- Job: the load-bearing base of a walking robot's foot.
- Datum: on the floor, under the ankle axis; toe toward −y, z up.
- Above: an ankle bracket stands on z = 22, x ±13.5, y −40 to 78. Its M4 threads are at (±9, −4), (±9, 42) and (0, −34).
- A toe cap sits on the same face. Its 2.9 mm tapping screws come from below at (±22, −78) and (0, −108).
- Below: a 6 mm sole is bonded on, with openings under all eight screws.
- Load: 680 N, at worst all of it at the toe's edge. The ankle drives can hold 112 N m in pitch and 44 N m in roll.
- Indoors, dry; 80 a year.

The ankle's limits size the outline. 112 N m / 680 N allows 165 mm ahead of the axis, and I use all of it. The half width of 49 mm asks 33 of 44 N m.

The plate is 7075-T6, 16 mm thick, milled from both faces and then drilled from the edges. Five pockets from below leave a 4 mm web on top, so the upper face stays closed under the cap. The weakest section is at the edge of the pocket ahead of the bracket. There 680 N at 121 mm gives 82 N m on two side ribs of about 12 × 16 mm and the web, or some 60 MPa.

The M4 heads bear 8 mm below the top, and the cap's screws 4 mm below it. All heads end up inside the plate, clear of the floor. Shallow grooves on top and nine blind 4.2 mm holes round the edge complete it. These holes are meant for the lacing of a shoe or a transport strap, but they are plain and only 4 to 6 mm deep, so they hold neither a lace nor a strap. They must be drilled 10 mm deep, which still leaves over 3 mm of metal before the nearest pocket, and tapped M5 for 7 mm, to take screw-in eyes.

CAD program (CadQuery, mm):

```python
"""Foot plate."""

import math
import cadquery as cq


def outline(plane, points):
    """A polygon of (u, v, radius) with rounded corners."""
    corners, runs = [cq.Vector(u, v) for u, v, _ in points], []
    for k, p in enumerate(corners):
        back, on = corners[k - 1] - p, corners[(k + 1) % len(corners)] - p
        a, b = back.normalized(), on.normalized()
        half = a.getAngle(b) / 2
        reach = min(points[k][2] / math.tan(half), 0.499 * back.Length, 0.499 * on.Length)
        radius = reach * math.tan(half)
        middle = p + (a + b).normalized() * (radius / math.sin(half) - radius)
        runs.append([(q.x, q.y) for q in (p + a * reach, middle, p + b * reach)])
    sketch = plane.moveTo(*runs[0][0]).threePointArc(*runs[0][1:])
    for start, middle, end in runs[1:]:
        sketch = sketch.lineTo(*start).threePointArc(middle, end)
    return sketch.close()


def both_sides(half):
    """The points of a symmetric outline from those with u >= 0."""
    return [*half, *((-p[0], *p[1:]) for p in reversed(half) if p[0])]


CLEAR = {3: 3.4, 4: 4.5}  # clearance holes
BORED = {3: 6, 4: 8}  # counterbores for cap screws


def counterbored(body, d, points, seat):
    """Holes for cap screws whose heads bear at the seat, and lie below it."""
    screws = cq.Workplane("XY").pushPoints(points)
    return body.cut(screws.circle(CLEAR[d] / 2).extrude(SOLE_TOP + 1)).cut(screws.circle(BORED[d] / 2).extrude(seat))


FOOT_SCREWS = [(x, y) for x in (-9, 9) for y in (-4, 42)] + [(0, -34)]
CAP_SCREWS = [(-22, -78), (22, -78), (0, -108)]
SOLE_HOLES = ((-120, 48), (-78, 49), (30, 44), (58, 45))  # blind holes in the long edges: y, and x about where each opens
SOLE = both_sides([(47, -165, 50), (50, -62, 140), (35, -12, 110), (46, 30, 100), (44, 97, 40)])
TREAD, SOLE_TOP = 6, 22
POCKETS = [  # x from and to, y from and to, corner radius
    (-30, 30, -150, -117, 10),
    (9, 38, -112, -86, 6.5),
    (-38, -9, -112, -86, 6.5),
    (-32, 32, -70, -44, 6.5),
    (-28, 28, 54, 78, 10),
]

plate = outline(cq.Workplane("XY", origin=(0, 0, TREAD)), SOLE).extrude(SOLE_TOP - TREAD)

for x0, x1, y0, y1, r in POCKETS:
    plate = plate.cut(
        cq.Workplane("XY")
        .center((x0 + x1) / 2, (y0 + y1) / 2)
        .rect(x1 - x0, y1 - y0)
        .extrude(SOLE_TOP - 4)
        .edges("|Z")
        .fillet(r)
    )

# shallow grooves in the top
top = cq.Workplane("XY", origin=(0, 0, SOLE_TOP - 1.5))
for x in (-25, 25):
    run, rise = x * 0.15, 56
    plate = plate.cut(
        top.pushPoints([(x + run / 2, -6 + rise / 2)])
        .slot2D(math.hypot(run, rise) + 7, 7, math.degrees(math.atan2(rise, run)))
        .extrude(5)
    )
plate = plate.cut(top.pushPoints([(0, 86)]).slot2D(32 + 6, 6).extrude(5))

plate = counterbored(plate, 4, FOOT_SCREWS, SOLE_TOP - 8)
plate = counterbored(plate, 3, CAP_SCREWS, SOLE_TOP - 4)

for y, x in SOLE_HOLES:
    drill = cq.Workplane("YZ", origin=(x - 4, 0, 0)).pushPoints([(y, 14)]).circle(4.2 / 2).extrude(20)
    plate = plate.cut(drill).cut(drill.mirror("YZ"))
plate = plate.cut(
    cq.Workplane("XZ", origin=(0, SOLE[0][1] + 6, 0)).pushPoints([(0, 14)]).circle(4.2 / 2).extrude(20)
)

result = plate
```
